- Closes the gear case in a toy robot's foot and carries the outer ends of its axles.
- Datum: floor below the ankle; y back, z up; x outward from the case's rim (mm).
- Rim: y −37 to 22.3 at the top, −30.5 to 19.1 below; top at z 25.5, underside sloping from 5.8 to about 1.
- Wheel axle at (9, 11): 3.6 head on x −0.3 to 1.5, turning at 200 rpm, up to 10 N.
- Fixed steel pins, 2 across, at (−1.2, 12.2) and (−11.3, 13.5), ending at x 0.9; up to 10 N each. The gear on the second ends at x −2.85.
- Case: hole for a 2.3 mm screw at (19.3, 20).
- Foot: boss faces at x 1.5, with a 3.1 hole at (15.3, 16) and a 2.3 mm screw from the case side at (−33.7, 22.3). Two 5 mm springs lie beyond, at z 9.7, open toward the lid.
- 200,000 a year; greased once.

The lid is a bearing as well as a cover, so it is moulded in acetal, on which the steel axle head runs with a little grease and no bush. The plate is 1.5 mm thick, which fills the space between case and foot exactly. The head turns in a 3.75 mm bore. Lead-in and chamfer leave 1 mm of contact, and 10 N over 3.6 × 1 mm is under 3 MPa.

The pins end at shoulders 0.94 mm inside the plate, each round a small hole, so that they cannot creep out. The gear on the second pin stops well short of the lid. A 4.5 mm post reaches in to 0.15 mm from it, which keeps the gear in its place and supports the pin over a longer length.

On the outside a 2.9 mm peg enters the foot's hole and places the whole drive. Two clearance holes pass the screws. The plate runs down past the springs and so shuts their pockets. The mould parts at the inner face.

The model, in CadQuery:

```python
"""Gear lid. Here the case's rim lies at x = 13.7, not 0; y and z are from the floor below the ankle."""

import math
import cadquery as cq

DRAFT = 1
PIN_DRAFT = 0.75
LEAD_IN = 0.3
CLEAR_D = 2.5
MODULE = 0.5
PINION_TEETH = 9
GEAR_TEETH = 32
WHEEL = (9, 11)
TRAIN_RISE = 7
GEAR_PITCH = MODULE * (PINION_TEETH + GEAR_TEETH) / 2
AXLES = [(WHEEL[0] - k * GEAR_PITCH * math.cos(math.radians(TRAIN_RISE)), WHEEL[1] + k * GEAR_PITCH * math.sin(math.radians(TRAIN_RISE))) for k in range(4)]  # wheel, two gears, motor
CASE_LID_X, CASE_END, CASE_TOP = 13.7, 15.2, 25.5
CASE = [(-30.5, 5.8, 3), (19.1, -0.3, 9), (19.1, 14.5), (22.3, 17, 1.5), (22.3, 22.5, 2), (17.5, CASE_TOP), (-37, CASE_TOP, 2.5), (-37, 19.5, 2), (-30.5, 17.5)]
CASE_SCREW, CASE_MOUNT, CASE_PEG = (19.3, 20), (-33.7, 22.3), (15.3, 16)
GEAR_X, GEAR_STEP, GEAR_FACE, GEAR_POST_D, PIN_D, GEAR_PIN, GEAR_PIN_X = 5.8, 2.65, 2.3, 4.5, 2, 10, 4.6
AXLE_HEAD_D = 3.6


def cos(degrees):
    return math.cos(math.radians(degrees))


def tan(degrees):
    return math.tan(math.radians(degrees))


def inward(outline, inset):
    """Each corner (u, v, radius) of an outline that is moved in by inset, as one point or as the three of its arc."""
    points = [cq.Vector(*p[:2]) for p in outline]
    corners = []
    for k, p in enumerate(points):
        come, go = (p - points[k - 1]).normalized(), (points[(k + 1) % len(points)] - p).normalized()
        p = p + cq.Vector(0, 0, 1).cross(come + go) * (inset / (1 + come.dot(go)))
        if len(outline[k]) < 3:
            corners.append([p])
            continue
        radius = outline[k][2] - inset * math.copysign(1, come.cross(go).z)
        half = math.degrees(come.getAngle(go)) / 2
        corners.append([p - come * (radius * tan(half)), p + (go - come).normalized() * (radius * (1 / cos(half) - 1)), p + go * (radius * tan(half))])
    return corners


def ring(outline, x, inset=0):
    """The outline as a wire at the height x."""
    corners = inward(outline, inset)
    start = corners[0][-1]
    path = cq.Workplane("YZ", origin=(x, 0, 0)).moveTo(start.x, start.y)
    for corner in corners[1:] + corners[:1]:
        path = path.lineTo(corner[0].x, corner[0].y)
        if len(corner) == 3:
            path = path.threePointArc(corner[1], corner[2])
    return path.wire().val()


def side(x):
    return cq.Workplane("YZ", origin=(x, 0, 0))


# plate, narrowing toward its outer face
thickness = CASE_END - CASE_LID_X
plate = cq.Solid.makeLoft([ring(CASE, CASE_LID_X), ring(CASE, CASE_END, thickness * tan(DRAFT))], True)

# a straight peg with a lead-in at its tip
peg = side(CASE_END).center(*CASE_PEG).circle(2.9 / 2).extrude(3).faces(">X").chamfer(LEAD_IN)

# a round post, GEAR_POST_D across at its tip
post_length = CASE_LID_X - (GEAR_X + GEAR_STEP + GEAR_FACE + 0.25)
post = cq.Solid.makeCone(
    GEAR_POST_D / 2 + post_length * tan(PIN_DRAFT),
    GEAR_POST_D / 2,
    post_length,
    cq.Vector(CASE_LID_X, *AXLES[2]),
    cq.Vector(-1, 0, 0),
)

lid = cq.Workplane(obj=plate).union(peg).union(cq.Workplane(obj=post))

# the wheel's bore with a lead-in at its mouth
lid = lid.cut(side(13).center(*WHEEL).circle((AXLE_HEAD_D + 0.15) / 2).extrude(3))
lid = lid.edges(cq.selectors.NearestToPointSelector((CASE_LID_X, *WHEEL))).chamfer(LEAD_IN)

# the gears' pins lie captive between shoulders in case and lid
low, high = GEAR_PIN_X - 0.04, GEAR_PIN_X + GEAR_PIN + 0.04
lid = lid.cut(side(low).pushPoints(AXLES[1:3]).circle(PIN_D / 2 + 0.02).extrude(high - low))
lid = lid.cut(side(13).pushPoints(AXLES[1:3]).circle(0.55).extrude(CASE_END + 1 - 13))

# screw holes
lid = lid.cut(side(13).pushPoints([CASE_SCREW, CASE_MOUNT]).circle(CLEAR_D / 2).extrude(3))

result = lid
```
